Inside each pull handle of a ski trainer, a stiff part carries the load from the hand to a 3 mm braided cord that leaves the handle's top. A hand about 100 mm wide pulls it down with up to 800 N and must not slide off the lower end. A soft grip covers the outside and brings the handle to about 26 mm thick in the hand and 60 mm across its foot. The top, grip included, parks in a socket 31 mm wide. The cord has to be replaceable by the owner. Sweat and knocks are normal. Production is 30,000 a year, two for each machine.

The simplest anchor that an owner can renew is a knot, so the core is a hollow cone with a closed top. The cord passes a 4 mm hole in the 4 mm thick top and is knotted inside. The 12.6 mm bore is open to the foot, which gives access to the knot.

At 800 N the tube's smallest section, π × (9² − 6.3²) = 130 mm², sees 6 MPa. Polypropylene bears that, resists sweat and takes knocks. It also lets a soft TPE grip be moulded over it. The closed top bends under the knot as well, and needs a pull test.

The shank is 18 mm thick at the top and about 20 mm after 109 mm, which leaves room for the hand and some 3 mm of grip. It then flares to 52 mm, so that the hand pulls against a shoulder. Four ribs back up the flare. Walls stay near 2.7 mm and taper towards the top, so the core releases from an injection mould with a plain pin.

The model, in CadQuery:

```python
"""Handle core."""

import cadquery as cq

HANDLE_L = 147


def handle_cone(r, top, flare):
    """The core's outside or inside: a slim cone of radius r that flares to the foot."""
    return (
        cq.Workplane("XZ")
        .moveTo(r + 17, flare - 31)
        .lineTo(r + 17.2, -HANDLE_L)
        .lineTo(0, -HANDLE_L)
        .lineTo(0, top)
        .lineTo(r, top)
        .lineTo(r + 1.1, flare)
        .threePointArc((r + 5.3887, flare - 17.3779), (r + 17, flare - 31))
        .close()
        .revolve(360, (0, 0, 0), (0, 1, 0))
    )


# A rib that thins towards the foot
fin = (
    cq.Workplane("YZ")
    .polyline([(-0.7, -HANDLE_L), (0.7, -HANDLE_L), (1, -115), (-1, -115)])
    .close()
    .extrude(26)
    .intersect(
        cq.Workplane("XZ")
        .polyline([(8.3, -HANDLE_L), (26, -HANDLE_L), (26, -115), (7.8, -115)])
        .close()
        .extrude(2, both=True)
    )
)

outside = handle_cone(9, 0, -109)
part = outside.cut(handle_cone(6.3, -4, -110))
for i in range(4):
    part = part.union(fin.rotate((0, 0, 0), (0, 0, 1), 90 * i))
part = part.intersect(outside)

result = part.cut(cq.Workplane("XY").circle(4 / 2).extrude(7, both=True))
```
